Bottom plate of a folding quadcopter's body; 120 a year. Millimetres from the centre, x sideways, y rearward.
- Body: x ±82, y -97 to 88.
- M3 screws: arm brackets on the diagonals, 28 wide, reaching 136 out, screws at 119.5 and 132.5 out, ±6 across; leg mounts (±73, ±12.5) and (±98, ±12.5), reaching x = 103, y = ±17; payload cage (±45.5, ±55.5); front wall (±13, -92), (±62, -92); battery tray (±64.5, -24), (±64.5, 72); power board (±25, -41), (±32.5, -83).
- Wall pegs, 2.7 diameter: (±79, -45), (±79, 0), (±79, 45).
- Two battery latches, 16 wide at x = ±28, drop 1.5 and pull against an edge at y = 83.
- Cable grommet, 7: (33, -40.5).
- Cooling air for the battery round (0, 12).
- Loads: 27 N up, 270 outboard of each bracket's middle; in a hard landing, 80 N on each leg, 190 fore or aft of it.

Every load path of the aircraft meets here, and they pull in different directions: arms on the diagonals, legs at the sides. I want a plate that is equally strong all ways and bends before it breaks, so it is 7075 sheet, routed in one setting and anodised.

The landing sets the thickness. I estimate 350 MPa at 2 mm, against a yield of 500, still to be tested; 1.5 mm would see 350 x (2 / 1.5)² = 620 MPa.

The outline is the body's rectangle with a 28 mm ear under each bracket and a 34 mm wide tab for each leg mount. Outer corners have 3 mm radii. All forty screw holes are 3.4 mm, so small errors between neighbours don't add up, while the peg holes are 3 mm and place the walls.

A 76 x 80 mm window with 14 mm corners airs the battery and saves weight. Two 20 x 12 mm windows catch the latches on their rear edges at y = 83.

CAD program (CadQuery, mm):

```python
"""Floor."""

import math
import cadquery as cq

CLEAR3 = 3.4
FLOOR_T = 2
BODY_X = 82
FRONT_Y = -97
REAR_Y = 88
PLATE_CORNER = 3
ARM_ANGLES = (45, 135, 225, 315)
SPACER_X = 98
SPACER_Y = 12.5
TAB_X = 103
TAB_Y = 17
PEG_HOLE = 3
SIDE_PEGS = [(79, y) for y in (-45, 0, 45)]
MAST_POSTS = [(-13, -92), (13, -92)]
FRONT_POSTS = [(-62, -92), (62, -92)] + MAST_POSTS
GROMMET_AT, GROMMET_HOLE = (33, -40.5), 7
FLOOR_WINDOW, FLOOR_WINDOW_Y, FLOOR_WINDOW_R = (76, 80), 12, 14  # airs the battery
LATCH_X = 28
LATCH_WINDOW = (20, 12)
LATCH_WINDOW_Y = 77
TRAY_SCREWS = [(x, y) for x in (-64.5, 64.5) for y in (-24, 72)]
BOARD_Y = -62
BOARD_SCREWS = [(-25, 21), (25, 21), (-32.5, -21), (32.5, -21)]
PIVOT_R = 150
BRACKET_W = 28
BRACKET_FRONT = -14
BRACKET_SCREWS = [(x, y) for x in (-30.5, -17.5) for y in (-6, 6)]
MOUNT_SCREW_X = 73
CAGE_POST = (45.5, 55.5)


def turned(x, y, angle):
    a = math.radians(angle)
    return x * math.cos(a) - y * math.sin(a), x * math.sin(a) + y * math.cos(a)


def quartered(x, y):
    return [(x, y), (-x, y), (-x, -y), (x, -y)]


def on_brackets(points, angles=ARM_ANGLES):
    return [turned(PIVOT_R + x, y, a) for a in angles for x, y in points]


def body_plate(tabs):
    """A rectangle with an ear under each bracket and a tab for each leg."""
    plate = (
        cq.Workplane("XY")
        .center(0, (FRONT_Y + REAR_Y) / 2)
        .rect(2 * BODY_X, REAR_Y - FRONT_Y)
        .extrude(FLOOR_T)
    )
    for angle in ARM_ANGLES[:2]:
        arm = cq.Workplane("XY").rect(2 * (PIVOT_R + BRACKET_FRONT), BRACKET_W).extrude(FLOOR_T)
        plate = plate.union(arm.rotate((0, 0, 0), (0, 0, 1), angle))
    for y, reach, width in tabs:
        plate = plate.union(cq.Workplane("XY").center(0, y).rect(2 * reach, width).extrude(FLOOR_T))
    return plate.edges("|Z").fillet(PLATE_CORNER)


FLOOR_TAB = [(0, TAB_X, 2 * TAB_Y)]
WALL_PEGS = [(s * x, y) for s in (-1, 1) for x, y in SIDE_PEGS]
BOARD_FEET = [(x, BOARD_Y + y) for x, y in BOARD_SCREWS]
FLOOR_HOLES = on_brackets(BRACKET_SCREWS) + quartered(SPACER_X, SPACER_Y) + quartered(MOUNT_SCREW_X, SPACER_Y) + quartered(*CAGE_POST) + FRONT_POSTS + TRAY_SCREWS + BOARD_FEET
FLOOR_OPENINGS = [((0, FLOOR_WINDOW_Y), FLOOR_WINDOW, FLOOR_WINDOW_R), *[((s * LATCH_X, LATCH_WINDOW_Y), LATCH_WINDOW, 2) for s in (-1, 1)]]

part = body_plate(FLOOR_TAB)
for middle, size, radius in FLOOR_OPENINGS:
    part = part.cut(
        cq.Workplane("XY").center(*middle).rect(*size).extrude(FLOOR_T).edges("|Z").fillet(radius)
    )

result = (
    part.faces(">Z")
    .workplane(origin=(0, 0, FLOOR_T))
    .pushPoints(FLOOR_HOLES)
    .hole(CLEAR3)
    .pushPoints(WALL_PEGS)
    .hole(PEG_HOLE)
    .pushPoints([GROMMET_AT])
    .hole(GROMMET_HOLE)
)
```
